- A dark, glossy oval that closes the opening on top of a robot's head.
- The head there is a ball, 45 mm radius outside and 43 inside. The window should lie flush with it.
- The opening is centred on the vertical axis: 36.3 mm from ear to ear and 20.4 from front to back at the outside, a little narrower inside.
- It is fitted from inside, before the head is closed, and must not be able to fall or be pushed inward by a finger.
- Indoor use. 12,000 a year.

Tinted polycarbonate from a polished mould gives a dark gloss without paint. The plug follows the 45 mm ball and leaves a gap of 0.2 to 0.4 mm all round, which takes up the scatter of both mouldings.

A flange, 1.1 mm thick, overlaps the opening by about 1.3 mm inside the head. Glue on it holds the window against a finger's push, and the flange itself keeps it from coming out. The gate is there too, so the visible face has no mark.

From the outside to the flange's inner face the part would be 3.1 mm thick, and a solid plug would sink as it cools. It is therefore hollowed from behind to a skin of 1.4 mm, with a wall of about the same thickness round it.

CAD program (FreeCAD, mm):

```python
"""Crown window."""

import math
import FreeCAD as App
import Part
from FreeCAD import Vector

WALL = 2
DRAFT = 1
HEAD_R = 45
CROWN_WINDOW = (18, 10)


def oval(radii, z0, z1, grow=0):
    """A drafted elliptical block, widest at z0."""
    lean = abs(z1 - z0) * math.tan(math.radians(DRAFT))
    wires = [Part.Wire(Part.Ellipse(Vector(0, 0, z), radii[0] + g, radii[1] + g).toShape()) for z, g in ((z0, grow), (z1, grow - lean))]
    return Part.makeLoft(wires, True, True)


def ball(r):
    """The head's ball, with its poles in the ear openings and its seam behind."""
    sphere = Part.makeSphere(r)
    turn = App.Rotation(Vector(0, 0.8, -0.6), Vector(0, 0.6, 0.8), Vector(1, 0, 0), "ZXY")
    sphere.Placement = App.Placement(Vector(0, 0, 0), turn)
    return sphere


def pane(plug, flange, *hollows):
    """A window that follows the head's ball, with a flange that is glued in from inside."""
    window = plug.common(ball(HEAD_R)).fuse(flange.common(ball(HEAD_R - WALL - 0.03))).removeSplitter()
    for hollow in (ball(HEAD_R - WALL - 1.1), *hollows):
        window = window.cut(hollow)
    return window.removeSplitter()


def crown_window_hollow(wall):
    return oval(CROWN_WINDOW, 35, 50, -wall).common(ball(HEAD_R - wall))


result = pane(oval(CROWN_WINDOW, 35, 50, -0.05), oval(CROWN_WINDOW, 33, 50, 1.6), crown_window_hollow(1.4))
Part.show(result)
```
